In a model truck's steering, a servo pulls a rod that turns an upright 4 mm post. This arm sits on the post and takes the rod.
- A brass collar holds it to the post: a 6.9 mm spigot, 1.5 mm long, goes into the arm, and an 11.5 mm shoulder lies on its upper face. The two become one piece.
- The rod's ball is fixed by an M3 screw, 20 mm from the post's axis, with its centre 4.5 mm above the arm's upper face.
- The rod pulls or pushes with up to 71 N in mid-swing, roughly square to the arm, and with up to 110 N at the ends of the swing. The arm swings 30° each way.
- One is needed a year. Used outdoors in the dry.

Solder is the simplest way to make arm and collar one piece, so the arm is brass too. It is a flat plate, laser-cut from 1.5 mm sheet, as thick as the spigot is long.

The outline is two circles joined by their tangents: 12 mm across at the post, just larger than the collar's shoulder, and 8 mm at the ball. The holes are 7 mm for the spigot, with room for solder, and 3.4 mm for the screw.

In its own plane the arm is stiff. At the shoulder's edge, 71 N on 14 mm bends a section 11 mm wide, which gives 34 MPa. The ball stands above the plate, so the pull also twists it: 71 N × 5.25 mm on a strip 8.5 × 1.5 mm is about 65 MPa in shear. At the ends of the swing the pull lies up to about 33° off square. Its square part, 92 N, raises these by some 30%, and its part along the arm, 60 N, bends the same strip flatwise: 60 N × 5.25 mm gives about 100 MPa. With the 84 MPa in shear that makes an equivalent stress of about 175 MPa, which half-hard brass takes.

CAD program (CadQuery, mm):

```python
"""Post arm."""

from math import acos, cos, sin
import cadquery as cq

M3_CLEAR = 3.4
POST_ARM_R = 20
POST_ARM_T = 1.5
COLLAR_SPIGOT = 7

# Two circles, tied to each other by their two tangents
r1, r2 = 6, 4
spread = acos((r1 - r2) / POST_ARM_R)
x1, y1 = r1 * sin(spread), -r1 * cos(spread)
x2, y2 = r2 * sin(spread), -POST_ARM_R - r2 * cos(spread)

result = (
    cq.Workplane("XY")
    .moveTo(x1, y1)
    .threePointArc((0, r1), (-x1, y1))
    .lineTo(-x2, y2)
    .threePointArc((0, -POST_ARM_R - r2), (x2, y2))
    .close()
    .extrude(POST_ARM_T)
    .faces(">Z")
    .workplane(origin=(0, 0, 0))
    .hole(COLLAR_SPIGOT)
    .faces(">Z")
    .workplane(origin=(0, -POST_ARM_R, 0))
    .hole(M3_CLEAR)
)
```
